Design the screw that moves a nut 13.5 mm in 0.065 s in a 3 g actuator. All positions are from its front end, in mm.

- 0 to 1.3: a gear with a 1.19 bore; up to 26,700 rpm free, 1.2 mN·m stalled.
- 1.8 to 2.45: a plain 1.5 hole in a nylon wall.
- 2.8 to 19.8: the acetal nut's sweep. It pushes 3.3 N, and should stay put when the drive is off.
- 20.95 to 21.95: a ball bearing, 1 x 3 x 1, inner ring 1.7 outside, which takes the thrust.
- 21.95 to 25.35: a retaining collar with a 0.7 bore.

The screw goes in from the front, through wall, nut and bearing, after these are in place. We make 50,000 a year.

Everything enters from the front, so behind the journal the diameters only step down: journal 1.45, thread 1.4, bearing seat 1.0, collar seat 0.71. The last two go ahead as a pilot and keep the nut square as the thread starts.

The thread has two starts of 0.3 pitch, a lead of 0.6. The stroke takes 22.5 turns, 0.051 s at full speed, which leaves 14 ms for run-up. At a friction of 0.15 it needs 3.3 x 0.6 / (2π x 0.47) = 0.67 mN·m, and its 9.0° lead angle is just below the friction angle, so it barely holds when idle.

The thread's end is the shoulder for the bearing's inner ring.

I choose 304 wire of 1.2, which is both the gear seat and the pitch diameter for rolling. One blow upsets the journal, the thread is rolled, and only the rear is turned. Journal and bearing seat are then ground. Gear and collar seats get a light knurl.

The part in FreeCAD (millimetres):

```python
"""Lead screw. Collar seat and bearing seat go ahead as a pilot, and keep the nut square while the thread starts."""

import FreeCAD as App
import Part
from FreeCAD import Vector

GEAR_X = -2.05
GEAR_L = 1.3
PRESS = 0.01
WALL = 0.6
FRAME_X0 = -0.2
FRAME_X1 = 20.5
SLOT_X0 = FRAME_X0 + WALL
BEARING_BORE = 1
BEARING_W = 1
BEARING_X = FRAME_X1 - WALL - BEARING_W
THREAD_D = 1.4
JOURNAL_HOLE_D = 1.5
JOURNAL_PLAY = 0.05
JOURNAL_X1 = SLOT_X0 - 0.1
JOURNAL_D = JOURNAL_HOLE_D - JOURNAL_PLAY
SEAT_D, END_CHAMFER = 1.2, 0.1
TIP_D, TIP_CONE_L = 0.7, 0.25
COLLAR_L = 3.4
COLLAR_X = BEARING_X + BEARING_W
SCREW_STEPS = [(SEAT_D, GEAR_L), (JOURNAL_D, JOURNAL_X1 - GEAR_X), (THREAD_D, BEARING_X - GEAR_X),
               (BEARING_BORE, COLLAR_X - END_CHAMFER / 2 - TIP_CONE_L - GEAR_X), (TIP_D + PRESS, COLLAR_X + COLLAR_L - GEAR_X)]

# the knurls for gear and collar are drawn plain
seat_r, journal_r, thread_r, bearing_r, tip_r = [d / 2 for d, end in SCREW_STEPS]
seat_end, journal_end, thread_end, bearing_end, tip_end = [end for d, end in SCREW_STEPS]

# half section: radius, height
profile = [
    (0, 0),
    (seat_r - END_CHAMFER, 0),
    (seat_r, END_CHAMFER),
    (seat_r, seat_end),
    (journal_r, seat_end),
    (journal_r, journal_end),
    (thread_r, journal_end),
    (thread_r, thread_end - END_CHAMFER),
    (thread_r - END_CHAMFER, thread_end),
    (bearing_r, thread_end),
    (bearing_r, bearing_end),
    (tip_r, bearing_end + TIP_CONE_L),
    (tip_r, tip_end - END_CHAMFER),
    (tip_r - END_CHAMFER, tip_end),
    (0, tip_end),
    (0, 0),
]
section = Part.Face(Part.makePolygon([Vector(r, 0, z) for r, z in profile]))
screw = section.revolve(Vector(0, 0, 0), Vector(0, 0, 1), 360)

result = screw
Part.show(result)
```
